- A drone's fuselage is two formed ASA shells, 1.7 mm thick, that meet edge to edge at a level seam with a 0.17 mm gap. This part joins them from inside along the starboard side of the tank bay.
- Datum: main spar line, y aft. Plywood walls bound the bay at y -134 and y 256.
- Outer half width of the hull at the seam: 168 mm from the front wall to y 170, then narrowing to 165 mm at y 248. Both walls lean in slightly away from the seam.
- The belly comes first; the deck is lowered on later and needs guiding into line.
- Bond line: 0.2 mm.
- Air load on the deck's side here: about 20 N.
- Petrol vapour may be present; the bay is painted afterwards.
- 30 aircraft a year, one each.

Two 1.7 mm edges give almost no glue area, so the seam needs a lap behind it. The strip is 24 mm high, half on each shell. The lower half is bonded to the belly first, and the upper half then stands up as a guide for the deck.

I form it from ASA, the same plastic as the shells, so that it bonds and expands with them. Forming also gives it the hull's curve and the slight lean on each side of the seam, which a flat strip would fight.

It is 1 mm thick. At 377 mm long, it stops 5 mm short of the front wall and 8 mm short of the rear one. Each half offers 377 × 12 = 4,500 mm² of bond, so 20 N hardly loads it; the lap's height serves mainly to guide and seal.

The part in CadQuery (millimetres):

```python
"""Starboard rear seam strip. Its origin is level with the seam at the strip's front end, 129 ahead of the main spar line
and 5 inside the hull's outer face; x is up, y aft along the strip, z outboard."""

import math
import cadquery as cq

GLUE = 0.2
FUSELAGE = ((-858, 9, 6, 8, 2.0, 2.0), (-852, 25, 15, 21, 2.1, 2.0), (-835, 50, 27, 42, 2.4, 2.1), (-800, 80, 40, 69, 2.9, 2.2),
            (-740, 109, 52, 100, 3.5, 2.4), (-650, 135, 61, 134, 4.1, 2.7), (-520, 156, 66, 168, 4.5, 3.2), (-380, 165, 67, 188, 4.5, 3.8),
            (-240, 168, 67, 195, 4.5, 4.2), (-100, 168, 67, 195, 4.5, 4.2), (60, 168, 67, 193, 4.5, 4.2), (170, 168, 67, 186, 4.5, 4.2),
            (262, 164, 66, 170, 4.5, 4.0), (300, 153, 60, 150, 4.3, 3.7), (316, 138, 50, 132, 4.1, 3.5), (320, 122, 39, 118, 4.0, 3.5))
SHELL = 1.7
DRAFT = 3
SEAM_STRIPS, SEAM_LAP, SEAM_STRIP_T = ((-734, -474), (-461, -143), (-129, 248)), 12, 1  # between the bulkheads
X = cq.Vector(1, 0, 0)
Z = cq.Vector(0, 0, 1)


def row_at(rows, y):
    """The row at y, on curves that pass through the given rows and never overshoot them."""
    k = min(max(sum(r[0] <= y for r in rows) - 1, 0), len(rows) - 2)
    step = rows[k + 1][0] - rows[k][0]
    t = (y - rows[k][0]) / step

    def slope(j, i):
        runs = [(rows[m + 1][0] - rows[m][0], rows[m + 1][i] - rows[m][i]) for m in (j - 1, j) if 0 <= m < len(rows) - 1]
        (a, p), (b, q) = runs[0], runs[-1]
        return 3 * (a + b) / ((a + 2 * b) * a / p + (2 * a + b) * b / q) if p * q > 0 else 0

    return [(1 + 2 * t) * (1 - t) ** 2 * rows[k][i] + t * (1 - t) ** 2 * step * slope(k, i)
            + t * t * (3 - 2 * t) * rows[k + 1][i] + t * t * (t - 1) * step * slope(k + 1, i) for i in range(1, 6)]


def skin_point(y, side, angle):
    """A point on the upper (side 1) or lower half of the hull; the angle runs from port, 0, to starboard, 180."""
    half, below, above, n_below, n_above = row_at(FUSELAGE, y)
    high, n = (above, n_above) if side > 0 else (below, n_below)
    c, s = math.cos(math.radians(angle)), math.sin(math.radians(angle))
    r = (abs(c) ** n + abs(s) ** n) ** (-1 / n)
    lean = math.tan(math.radians(DRAFT))
    return cq.Vector((half - lean * high * r * s) * r * c, y, side * high * r * s)


def skin_normal(y, side, angle):
    along = skin_point(y + 0.05, side, angle) - skin_point(y - 0.05, side, angle)
    around = skin_point(y, side, angle + 0.05) - skin_point(y, side, angle - 0.05)
    return along.cross(around).normalized() * side


def spline(points):
    return cq.Edge.makeSpline(points, parameters=list(range(len(points))))


def girth(y, side, inset=0.0):
    """Half the outline at y, moved in from the skin by inset."""
    steps, points = 24, []
    for k in range(steps + 1):
        n = skin_normal(y, side, 180 * k / steps)
        n = cq.Vector(n.x, 0, n.z if 0 < k < steps else 0)
        p = skin_point(y, side, 180 * k / steps) - n * (inset / n.Length ** 2)
        points.append(p if 0 < k < steps else cq.Vector(p.x, y, 0))
    return spline(points)


def stations(y0, y1):
    """Places for a loft's sections, closer together at its ends and where the skin is steep."""
    fine = [y0 + (y1 - y0) * k / 1000 for k in range(1001)]
    line, run = [skin_point(y, 1, 45) for y in fine], [0]
    for a, b in zip(line, line[1:]):
        run.append(run[-1] + (b - a).Length)
    count = round(1.3 * math.sqrt(run[-1]))
    shares = [0.15 * k / count + 0.85 * math.sin(math.pi * k / count / 2) ** 2 for k in range(1, count)]
    return [y0, *(fine[sum(d <= run[-1] * share for d in run)] for share in shares), y1]


def seam_frame(ys):
    """A port seam strip lies along y, with z outward."""
    front, back = (skin_point(y, 1, 0) for y in ys)
    plane = cq.Plane(origin=front - X * 5, xDir=Z * -1, normal=(back - front).cross(Z))
    return cq.Location(plane), (back - front).Length


def seam_lap(y, side, inset):
    """Points up or down the hull's inside from the port seam."""
    wall = girth(y, side, SHELL + GLUE + inset)
    length = wall.Length()
    return [wall.positionAt((SEAM_LAP + 4) * k / 3 / length) for k in range(4)]


def seam_section(y):
    """The strip's outline at y, up the outside, down the inside and back to the seam."""
    upper_out, upper_in = seam_lap(y, 1, 0), seam_lap(y, 1, SEAM_STRIP_T)[::-1]
    lower_in, lower_out = seam_lap(y, -1, SEAM_STRIP_T), seam_lap(y, -1, 0)[::-1]
    return cq.Wire.assembleEdges([
        spline(upper_out),
        cq.Edge.makeLine(upper_out[-1], upper_in[0]),
        spline(upper_in),
        spline(lower_in),
        cq.Edge.makeLine(lower_in[-1], lower_out[0]),
        spline(lower_out),
    ])


def make_seam_strip(ys):
    """Bonded behind the seam, half on the belly; the other half leads the deck on and laps it"""
    frame, length = seam_frame(ys)
    sections = [seam_section(y) for y in stations(ys[0] - 6, ys[1] + 6)]
    strip = cq.Solid.makeLoft(sections).moved(frame.inverse)
    limits = cq.Workplane("XY").box(2 * SEAM_LAP, length, 200).translate((0, length / 2, 0))
    return cq.Workplane(obj=strip).intersect(limits)


def make_port_rear_seam_strip():
    return make_seam_strip(SEAM_STRIPS[2])


result = make_port_rear_seam_strip().mirror("YZ")
```
